Patients may lean with 300 N on the raised side of an arm-training table, whose 3 mm plastic shell needs a support from below that spans the travel of a moving slide. The support stands on two blocks with M4 threads 560 mm apart; from the plane of their tops and the middle between them, the shell's underside lies 25 mm up and is to be carried along a line 6 mm outward of the threads, and toward the front it curves down with a 97 mm radius from about 240 mm on. The slide's screw heads pass 7 mm below the blocks' tops and, on the table's left side, its leads only 1.6 mm below them, the screws must be reached from above before the shell goes on, and 600 pieces a year are needed for dry indoor use.

The height is given, so a standard 25 × 25 × 2 mm square tube in 6063-T6 fills it exactly. It only needs sawing and two holes.

With 300 N at the middle of the 560 mm span, the moment is 42 N m. Over a section modulus of 1,268 mm³ that is 33 MPa. The tube sags about 1 mm, which leaves 6 of the 7 mm above the slide's screw heads. Above the leads on the left side it leaves only 0.6 mm, too little for something that flexes. They must be tied down 3 mm lower, for which the slide has 6 mm free beneath them.

Both ends are mitred 60° from square. The lower wall is 576 mm long and reaches 8 mm past the screws, while the upper wall ends 245 mm from the middle, about where the shell starts to curve down. A square end would stand against that curve. The mitre also lays the screws open, so a driver reaches them from straight above and no access holes are needed.

The holes sit 6 mm off the tube's centre line to put it under the line that needs support. The bare aluminium stays out of sight and needs no coating.

The model, in FreeCAD:

```python
"""Shoulder bearer. Lies along x; the mitres clear the shell's front curve and lay the screws open.

z = 0 is the plane of the blocks' tops and x = 0 the middle between them; y = 0 is the line to be carried, and the threads lie inward of it at y = 6.
"""

import math
import FreeCAD as App
import Part
from FreeCAD import Vector

BRIDGE_RANGE = (-197, 207)  # the slide's travel
CLEAR = {3: 3.4, 4: 4.5, 5: 5.5, 6: 6.6, 8: 9}
BEARER_WALL = 2  # of the tube
SHOULDER_BEARER, SHOULDER_BEARER_X, SHOULDER_BEARER_END, SHOULDER_BEARER_MITRE = 25, 433, 8, 60  # a square tube from block to block
STOP_T = 12
BUFFER_STROKE = 7
SLIDER_L = 130
Y_STOP_X = 427
Y_STOP_YS = [end + s * (SLIDER_L / 2 + BUFFER_STROKE) for end, s in zip(BRIDGE_RANGE, (-1, 1))]


def bore(d, depth, locations):
    """A hole below each of the locations."""
    return [Part.makeCylinder(d / 2, depth, p - Vector(0, 0, depth)) for p in locations]


def shoulder_bearer_half():
    """From the middle of a shoulder bearer to its screws."""
    return (Y_STOP_YS[1] - Y_STOP_YS[0]) / 2 + STOP_T / 2


foot = shoulder_bearer_half() + SHOULDER_BEARER_END
top = foot - SHOULDER_BEARER * math.tan(math.radians(SHOULDER_BEARER_MITRE))

bearer = Part.makeBox(2 * foot, SHOULDER_BEARER, SHOULDER_BEARER, Vector(-foot, -SHOULDER_BEARER / 2, 0))
bearer = bearer.makeFillet(BEARER_WALL, [e for e in bearer.Edges if e.BoundBox.XLength > foot])
inside = SHOULDER_BEARER - 2 * BEARER_WALL
bearer = bearer.cut(Part.makeBox(2 * foot, inside, inside, Vector(-foot, -inside / 2, BEARER_WALL)))

y = -SHOULDER_BEARER
mitred = Part.Face(Part.makePolygon([
    Vector(-foot, y, 0),
    Vector(foot, y, 0),
    Vector(top, y, SHOULDER_BEARER),
    Vector(-top, y, SHOULDER_BEARER),
    Vector(-foot, y, 0),
])).extrude(Vector(0, 2 * SHOULDER_BEARER, 0))
bearer = bearer.common(mitred)

screws = [Vector(s * shoulder_bearer_half(), SHOULDER_BEARER_X - Y_STOP_X, BEARER_WALL) for s in (-1, 1)]
bearer = bearer.cut(bore(CLEAR[4], BEARER_WALL, screws))

result = bearer.removeSplitter()
Part.show(result)
```
